- Keeps room light out of the sample chamber of a fluorescence instrument when its hinged lid is shut.
- Datum: centre of the chamber's opening. The chamber's upright edge is 100 x 106 mm outside, 2 mm thick, with 6 mm outer corners.
- The shut lid's flat inner face stops 3.4 mm above that edge. The seal is fixed to the lid.
- A spill rim on the cover surrounds the edge. Its top is 5.4 mm below the lid's face, and it must not hold the lid up.
- Room on the lid: 57 mm to each side, 57.8 mm to the front, 60 mm to the rear.
- The lid is light, and magnets hold its front edge with about 4 N.
- 1,000 a year.

The lid has only a few newtons to close with, so the seal must yield easily. I use soft black foam, 5 mm thick. The chamber's edge sinks 1.6 mm into it, about a third, while the foam still clears the spill rim by 0.4 mm.

The ring is 109 x 115 mm outside and 92 x 98 mm inside. Its 8.5 mm web reaches 2 mm inside the chamber's wall and 4.5 mm outside it, so a lid that sits slightly off centre still covers the edge all round. It also stays clear of the features at the front of the lid.

A steel-rule die cuts both outlines in one stroke from flat sheet. The web is wide enough for the foam not to tear as it is lifted out. The corners are rounded, 4 mm outside and 2 mm inside.

CAD program (build123d, mm):

```python
"""Lid seal. Soft open-cell foam that the chamber's edge (LINER_W x LINER_L) sinks into.
Centred on the opening; z = 0 is the free face, 1.6 mm below the top of that edge with the lid shut, and z = 5 lies on the lid."""

from build123d import *

SEAL_T = 5
LINER_W = 100
LINER_L = 106
CENTRE = [(0, 0)]
CUT = Mode.SUBTRACT


def slab(w, l, z0, z1, at=CENTRE, on=Plane.XY, r=0, taper=0, mode=Mode.ADD):
    """Rectangles w x l at z0, drawn to z1."""
    with BuildSketch(on.offset(z0)) as s, Locations(*at):
        RectangleRounded(w, l, r) if r else Rectangle(w, l)
    extrude([face if z1 > z0 else -face for face in s.sketch.faces()], abs(z1 - z0), taper=taper, mode=mode)


with BuildPart() as p:
    slab(LINER_W + 9, LINER_L + 9, 0, SEAL_T, r=4)
    slab(LINER_W - 8, LINER_L - 8, 0, SEAL_T, r=2, mode=CUT)

result = p.part
```
